This is the outer skin and edge of an incubator's insulated door, on a cabinet 660 mm wide. Positions are from the middle of the door's front face.

- Above, the control header starts at 416 mm. Below, the hinge is at 416, with a bush collar and a washer, 2 mm each, between it and the door.
- Hinge axis: 314 right, 15 behind the face. Bushes of 14 mm enter both ends, seated in 4 mm plates inside.
- A 9.85 mm stop pin leaves the lower end 296.4 right, 18.7 behind.
- Double glazing: panes 220 × 518 mm, centred 49 above the middle, taped behind the skin with a 15 mm lap.
- Inner panel: flat, 0.8 mm thick, 656 × 821.5 mm. Its chamber side lies 29.8 behind the face.
- Foam is injected once the door is closed up.

The door weighs about 11 kg and is wiped with water or ethanol. 1000 a year.

One folded sheet can be face, edge and seat for the inner panel. I use 1 mm DC01 steel, laser cut, bent six times and powder coated; the foam will stiffen it.

It is 660 mm wide, like the cabinet, and 824 high, which leaves the 4 mm needed for collar and washer. The sides turn inward at 29 mm depth into 12 mm lips, on which the panel is glued. The ends have no lips but rise to 29.8 mm, flush with the panel, and hold it with 0.25 mm of play at each end.

The window is 190 × 488 mm, so the glass laps 15 mm all round. The bush holes are 14.5 mm and the stop pin's hole 10.5, both loose: the thick plates inside locate bushes and pin, not thin sheet.

Foam enters through a 14 mm hole in the lower end. Three 3 mm vents in the upper end let the air out, which would otherwise leave voids. Past their bends the end flanges widen to 0.2 mm from the side flanges. If they stayed as narrow as the bends, a 1 mm slit would stay open at each of the four corners, and foam would leak out there. The 0.2 mm, which folding needs, and the small notches where the bends end are still not tight: tape the corners from inside before the panel goes on.

CAD program (CadQuery, mm):

```python
"""Door pan."""

import math

import cadquery as cq

W = 660
T = 1
SS = 0.8
OUT = W / 2
DOOR_H = 824
DOOR_Y = -45
DOOR_LIP, DOOR_FILL, DOOR_VENT = 12, 14, 3
WINDOW, WINDOW_R, WINDOW_Z = (190, 488), 20, 49  # above the door's middle
PANE_T = 4
SEAL_T = 2
SPACER = (6, 16)
DOOR_T = T + 2 * (SEAL_T + PANE_T) + SPACER[1] + SS
PIVOT_X, PIVOT_Y = 314, -30
STOP_R = 18
STOP_ANGLE = 168
STOP_AT = (
    STOP_R * math.cos(math.radians(STOP_ANGLE)),
    STOP_R * math.sin(math.radians(STOP_ANGLE)),
)
BUSH_BORE = 10
BUSH_D = 14


def block(xs, ys, zs):
    spans = (xs, ys, zs)
    centre = tuple(sum(span) / 2 for span in spans)
    return cq.Workplane("XY", origin=centre).box(*(abs(b - a) for a, b in spans))


def drill(z, points, d, reach=6):
    return (
        cq.Workplane("XY", origin=(0, 0, z))
        .pushPoints(points)
        .circle(d / 2)
        .extrude(reach, both=True)
    )


deep, b, pivot = DOOR_T - SS, DOOR_H / 2, (PIVOT_X, PIVOT_Y - DOOR_Y)
stop = (pivot[0] + STOP_AT[0], pivot[1] + STOP_AT[1])

# the face with its side flanges; the inner panel lies on two lips, between the end flanges
length = (2 * T - b, b - 2 * T)
sides = (
    block((-OUT, OUT), (0, deep), length)
    .edges("|Z")
    .fillet(2 * T)
    .cut(block((T - OUT, OUT - T), (T, deep - T), length).edges("|Z").fillet(T))
    .cut(block((DOOR_LIP - OUT, OUT - DOOR_LIP), (deep / 2, deep), length))
)

# the face with its end flanges
width = (2 * T - OUT, OUT - 2 * T)
ends = (
    block(width, (0, DOOR_T), (-b, b))
    .edges("|X and <Y")
    .fillet(2 * T)
    .cut(block(width, (T, DOOR_T), (T - b, b - T)).edges("|X and <Y").fillet(T))
)

pan = sides.union(ends)
reach = OUT - T - 0.2
for s in (-1, 1):  # past the bends, side and end flanges run on to the corners, 0.2 mm apart
    pan = pan.union(block((s * OUT, s * (OUT - T)), (2 * T, deep - 2 * T), (-b, b)))
    pan = pan.union(block((-reach, reach), (2 * T, DOOR_T), (s * b, s * (b - T))))

window = (
    block(
        (-WINDOW[0] / 2, WINDOW[0] / 2),
        (0, T),
        (WINDOW_Z - WINDOW[1] / 2, WINDOW_Z + WINDOW[1] / 2),
    )
    .edges("|Y")
    .fillet(WINDOW_R)
)

result = (
    pan.cut(window)
    .cut(drill(0, [pivot], BUSH_D + 0.5, DOOR_H))
    .cut(drill(-b, [stop], BUSH_BORE + 0.5))
    .cut(drill(-b, [(0, deep / 2)], DOOR_FILL))  # the foam goes in here
    .cut(drill(b, [(x, deep / 2) for x in (-W / 3, 0, W / 3)], DOOR_VENT))
)
```
